- Joins a servo motor to a flat strain-wave reducer in a robot shoulder, and keeps the grease in.
- Datum: rear face of the reducer's thin brim, on the axis.
- Reducer: the brim is solid from 56 to 70 mm diameter and must be clamped there. Inside 56 mm it flexes and needs at least 1 mm of air. Twelve M3 cap screws on a 64 mm circle pass through to the housing.
- Housing: its 70.02 mm bore extends 3 mm behind the datum.
- Motor: 30 mm pilot, 2.5 mm long; two M4 screws opposite each other on a 46 mm circle, each in line with an M3 screw, reaching 7 mm in; 40 mm square flange. Its 25 mm shaft must end 11 mm in front of the datum.
- O-rings: 1 mm cord, 57 mm inside on the brim and 30 mm inside round the motor's pilot.
- Loads: 9 N m held through the brim; the motor overhangs with 0.6 kg.
- 360 a year.

The wave generator runs true only if motor and reducer share an axis. Both pilots, 69.99 mm outside and 30.02 mm inside, are therefore turned in one chucking from 6061 bar. The length follows from the shaft: 25 − 11 = 14 mm.

The front face bears on the solid brim only. Inside 56 mm it is cut back 1.2 mm, clear of the flexing part. Twelve screws at about 1.5 kN each hold 12 × 1,500 × 0.1 × 0.032 = 58 N m by friction, against 9.

Behind a 9 mm flange the body narrows to 56 mm, which leaves 1.25 mm beside the M3 heads.

Seats for O-rings lie on the brim and round the motor's pilot. The M4 holes are blind, with about 1.2 mm of metal below the drill's point, so no grease creeps out along the threads.

The part in CadQuery (millimetres):

```python
"""Motor adapter."""

import math
import cadquery as cq

PITCH = {2: 0.4, 2.5: 0.45, 3: 0.5, 4: 0.7, 5: 0.8, 6: 1, 8: 1.25}  # ISO 261 coarse
TAP_DRILL = {2: 1.6, 2.5: 2.05, 3: 2.5, 4: 3.3, 5: 4.2, 6: 5, 8: 6.8}
CLEAR = {2: 2.2, 2.5: 2.9, 3: 3.4, 4: 4.5, 5: 5.5, 6: 6.6, 8: 9}  # ISO 273
SLIP = 0.02  # on the bore that slips over the motor's pilot
LEAD_IN = 0.5
REDUCER_D = 70
REDUCER_PCD = 64
REDUCER_SCREWS = 12
BRIM_BORE = 56
ADAPTER_FLANGE = 9
ADAPTER_L = 14
ADAPTER_NECK = 56
ADAPTER_PLAY = 0.01  # off the 70 mm rim; in the housing's 70.02 mm bore it has 0.03
SEAL_SEAT = (59.2, 0.75)
DIAPHRAGM_ROOM = 1.2  # the adapter stands clear of all that flexes
MOTOR_GROOVE = (1.3, 0.75)
MOTOR_LEAD_IN = 0.3
ADAPTER_THREAD = 8.5
MOTOR_PILOT = 30
MOTOR_PCD = 46
MOTOR_BOLTS = [(MOTOR_PCD / 2 * math.cos(math.radians(a)), MOTOR_PCD / 2 * math.sin(math.radians(a))) for a in (45, 225)]


def polar(radius, degrees):
    return radius * math.cos(math.radians(degrees)), radius * math.sin(math.radians(degrees))


def circle_of(diameter, count):
    """A bolt circle that straddles the axes."""
    return [polar(diameter / 2, 360 * (k + 0.5) / count) for k in range(count)]


REDUCER_BOLTS = circle_of(REDUCER_PCD, REDUCER_SCREWS)


def tapped(body, points, z, m, depth):
    """Blind thread; the tap drill goes three pitches further."""
    top = cq.Workplane("XY", origin=(0, 0, z))
    body = body.copyWorkplane(top).pushPoints(points).hole(m, depth)
    return body.copyWorkplane(top).pushPoints(points).hole(TAP_DRILL[m], depth + 3 * PITCH[m])


def turned(*profile):
    """Revolves (radius, z) corners about Z."""
    return cq.Workplane("XZ").polyline(profile).close().revolve(360, (0, 0), (0, 1))


rim, neck, bore, seat = (REDUCER_D - ADAPTER_PLAY) / 2, ADAPTER_NECK / 2, (MOTOR_PILOT + SLIP) / 2, SEAL_SEAT[0] / 2
groove, floor = MOTOR_PILOT / 2 + MOTOR_GROOVE[0], ADAPTER_L - MOTOR_GROOVE[1]
adapter = turned(
    (seat, 0), (rim - MOTOR_LEAD_IN, 0), (rim, MOTOR_LEAD_IN), (rim, ADAPTER_FLANGE - LEAD_IN), (rim - LEAD_IN, ADAPTER_FLANGE), (neck, ADAPTER_FLANGE),
    (neck, ADAPTER_L - LEAD_IN), (neck - LEAD_IN, ADAPTER_L), (groove, ADAPTER_L), (groove, floor),
    (bore + MOTOR_LEAD_IN, floor), (bore, floor - MOTOR_LEAD_IN), (bore, DIAPHRAGM_ROOM),
    (BRIM_BORE / 2, DIAPHRAGM_ROOM), (BRIM_BORE / 2, SEAL_SEAT[1]), (seat, SEAL_SEAT[1]))
adapter = adapter.cut(cq.Workplane("XY").pushPoints(REDUCER_BOLTS).circle(CLEAR[3] / 2).extrude(ADAPTER_FLANGE))
adapter = tapped(adapter, MOTOR_BOLTS, ADAPTER_L, 4, ADAPTER_THREAD)

result = adapter
```
